This lid closes a 5 mm key hole in the flat deck of an encoder housing and keeps out splash and dust; fitters take it off for service. The hole's mouth is recessed to 7.5 mm across and 0.8 mm deep for an O-ring of 5 x 1 mm, and M2.5 threads lie 12.2 mm to each side of it. The strip of deck is 44 mm long but only 10.3 mm wide, the screws carry spring washers 5.1 mm across, and 6,000 lids are used a year.

The deck's 10.3 mm strip makes the lid long and narrow: 31.5 x 9.6 mm, with rounded corners. It bears no load but the O-ring's, so it is injection moulded in glass-filled PBT, 1.6 mm thick.

Its flat underside closes the recess. The 1 mm cord then has 0.8 mm of height and is squeezed by 20%. A short hollow collar, 4.8 mm across and 1.5 mm deep, enters the hole with 0.2 mm of play. It centres the lid and keeps the ring in place while the lid goes on.

Two 2.9 mm holes pass the M2.5 screws, and the lid is wide enough to carry their washers whole. The edges taper by 3 degrees so that the lid leaves the mould, and the upper rim is rounded 0.3 mm. A shallow dimple marks the middle of the top.

CAD program (CadQuery, mm):

```python
"""Narrow cover."""

import cadquery as cq

CLEARANCE = {2: 2.4, 2.5: 2.9, 3: 3.4, 5: 5.5, 8: 9.0}
PILOT_PLAY = 0.2
HATCH_L = 31.5
HATCH_W = 9.6
HATCH_T = 1.6
HATCH_SCREW_X = 12.2
HATCH_HOLE_D = 5


def make_pilot(hole_d):
    """A short collar that centres a plate and its O-ring in the deck's hole"""
    r = (hole_d - PILOT_PLAY) / 2
    return (
        cq.Workplane("XZ")
        .polyline([(r, 0), (r, -1.2), (r - 0.2, -1.5), (r - 0.8, -1.5), (r - 0.9, 0)])
        .close()
        .revolve(360, (0, 0, 0), (0, 1, 0))
    )


hatch = (
    cq.Workplane("XY")
    .placeSketch(cq.Sketch().rect(HATCH_L, HATCH_W).vertices().fillet(2))
    .extrude(HATCH_T, taper=3)
    .faces(">Z")
    .edges()
    .fillet(0.3)
    .faces(">Z")
    .workplane(origin=(0, 0, 0))
    .pushPoints([(-HATCH_SCREW_X, 0), (HATCH_SCREW_X, 0)])
    .hole(CLEARANCE[2.5])
    # the mould's dimple in the middle
    .faces(">Z")
    .workplane(origin=(0, 0, 0))
    .circle(1.3)
    .cutBlind(-0.25)
    .union(make_pilot(HATCH_HOLE_D))
)

result = hatch
```
